Two opposed fingers close on suspect packages, pipes and bottles of up to 7 kg. Both should be the same piece, turned over; 80 a year. Datum: x forward from the palm's rear face, y from the plane where the two fingers meet, z from the middle plane.

- Pivot: a 6 mm pin at (98, 33), in a palm slot 20.6 mm wide whose floor is at y = 17.
- Drive: a 6 mm pin at (105, 53), in a forked link 20.6 mm wide inside.
- The finger swings outward by 33° from the shut position.
- The tips meet at x = 275 and must pick up thin things; farther back, round things must sit safely.
- Squeeze at the tip: up to 340 N.
- Wet, dirty and smooth surfaces must not slip.
- Knocks against concrete are normal.

Thin tips and a 340 N squeeze call for a strong alloy: 7075, 20 mm thick, which leaves 0.3 mm each side in slot and fork. The profile is milled from plate in two set-ups, the back fluted in a third and the jaw chequered in a fourth.

The last 20 mm of the jaw is flat and meets the other finger. Behind it the jaw curves away; with the fingers shut, a hollow about 64 mm across remains for pipes and bottles. It squeezes only those that are thicker; a thinner one lies loose there and can slide out. Pipes of 22 to 64 mm must be taken in the notch at x = 236. Its two slopes keep a pipe from moving forward or back, but if they were smooth, a wet one could slide out endwise. So the flat's six lengthwise grooves run on through the notch and out at its rear edge, x = 212.

The weakest place is the neck at x = 236, about 9 mm deep. There 340 N × 39 mm gives some 56 MPa on the 8.4 mm that the grooves leave, far below what 7075 bears, so knocks have a reserve. Toward the pivot the finger deepens, and four windows and two holes take out weight near the middle of its depth, where bending stresses it least.

Grooves at 3 mm pitch, 0.8 mm deep across and 0.6 mm along, give the flat and the hollow their bite; the notch between them has only those along, 0.5 mm deep on its front slope. The shape is symmetrical about its middle plane, so it can be turned over.

The part in CadQuery (millimetres):

```python
"""Finger."""

import math
import cadquery as cq

FINGER_PIVOT = (98, 33)
FINGER_PIN = (105, 53)
FINGER_HALF = 10
FINGER_TIP = 275
PIN_D = 6
JAW_HOLLOW, JAW_FLAT = [(202, 22, 8), (170, 34, 60), (126, 25, 3)], [(FINGER_TIP, 0.1, 1), (255, 0.1, 1)]
JAW_NOTCH = [(236, 11, 6), (212, 9, 2)]  # holds pipes of 22 to 64 mm
KNURL_PITCH, KNURL_ACROSS, KNURL_ALONG = 3, 0.8, 0.6  # grooves of 90 degrees, that deep
VEE = [(0, 0), (-1.4, -1.4), (1.4, -1.4)]


def rounded(before, here, after, r):
    """The start, middle and end of the arc that rounds a corner."""
    a, b = (before - here).normalized(), (after - here).normalized()
    half = a.getAngle(b) / 2
    back = r / math.tan(half)
    return here + a * back, here + (a + b).normalized() * (r / math.sin(half) - r), here + b * back


def outline(points, radius=0):
    """A polygon with rounded corners, on the finger's upper side; a third number is that corner's own radius."""
    corners = []
    for before, here, after in zip([points[-1], *points], points, [*points[1:], points[0]]):
        r = here[2] if len(here) > 2 else radius
        corners.append(rounded(*(cq.Vector(*p[:2]) for p in (before, here, after)), r))
    last = corners[-1][-1]
    sketch = cq.Workplane("XY", origin=(0, 0, FINGER_HALF)).moveTo(last.x, last.y)
    for start, middle, end in corners:
        if (start - last).Length > 1e-6:
            sketch = sketch.lineTo(start.x, start.y)
        sketch = sketch.threePointArc(middle, end)
        last = end
    return sketch.close()


def bend(start, corner, end, radius):
    """A path of two lines with a rounded corner."""
    a, middle, b = rounded(start, corner, end, radius)
    return cq.Wire.assembleEdges([
        cq.Edge.makeLine(start, a),
        cq.Edge.makeThreePointArc(a, middle, b),
        cq.Edge.makeLine(b, end),
    ])


def finger_blank():
    back = [(89, 25, 7), (89, 38, 7), (98, 61, 7), (171, 60, 12), (257, 9, 8), (FINGER_TIP, 9, 2)]
    jaw = [*JAW_FLAT, *JAW_NOTCH, *JAW_HOLLOW, (116, 29, 6), (106, 24, 4)]
    windows = [[(115, 37), (117, 53), (127, 53), (125, 35)], [(132, 35), (134, 53), (146, 53), (144, 37)], [(151, 38), (153, 53), (166, 53), (164, 39)], [(171, 39), (173, 51), (186, 44), (183, 35)]]
    finger = outline(back + jaw).extrude(-2 * FINGER_HALF)
    for window in windows:
        finger = finger.cut(outline(window, 3.2).extrude(-2 * FINGER_HALF))
    finger = finger.pushPoints([(196, 34), (214, 22)]).hole(7)
    finger = finger.pushPoints([FINGER_PIVOT, FINGER_PIN]).hole(PIN_D)
    slot = cq.Workplane("XY").box(48, 4.5, 8).edges("|Y").fillet(3.9).translate((142, 59.75, 0))
    return finger.cut(slot)


def knurl_lines():
    """The roots of the jaw's grooves: (x, y) of those across it, and the paths of those along it."""
    start, middle, end = (cq.Vector(*p[:2]) for p in JAW_HOLLOW)
    radius = JAW_HOLLOW[1][2]
    whole = bend(start, middle, end, radius)
    hollow = bend(whole.positionAt(0.08), middle, whole.positionAt(0.95), radius)
    tip, y, _ = JAW_FLAT[0]
    corner = cq.Vector(*JAW_NOTCH[0][:2])
    front, rear = (corner + (cq.Vector(*p[:2]) - corner) * 1.1 for p in (JAW_FLAT[1], JAW_NOTCH[1]))  # past the notch's edges, so that its grooves run out
    notch = bend(front, corner, rear, JAW_NOTCH[0][2])
    flat = cq.Wire.makePolygon([cq.Vector(tip + 1, y), cq.Vector(JAW_FLAT[1][0] - 3, y)])
    count = round(hollow.Length() / KNURL_PITCH)
    stations = [cq.Vector(tip - KNURL_PITCH * k, y) for k in range(1, 7)] + [hollow.positionAt(k / count) for k in range(count + 1)]
    return (
        [(at.x, at.y + KNURL_ACROSS) for at in stations],
        [path.moved(cq.Location((0, KNURL_ALONG, KNURL_PITCH * (k + 0.5)))) for path in (flat, notch, hollow) for k in range(-3, 3)],
    )


across, along = knurl_lines()
finger = finger_blank()
for path in along:
    plane = cq.Plane(origin=path.positionAt(0), xDir=(0, 0, 1), normal=path.tangentAt(0))
    finger = finger.cut(cq.Workplane(plane).polyline(VEE).close().sweep(path, transition="transformed"))

groove = cq.Workplane("XY", origin=(0, 0, -FINGER_HALF)).polyline(VEE).close().extrude(2 * FINGER_HALF).val()
finger = finger.cut(cq.Workplane("XY").pushPoints(across).eachpoint(lambda at: groove.moved(at)))

result = finger
```
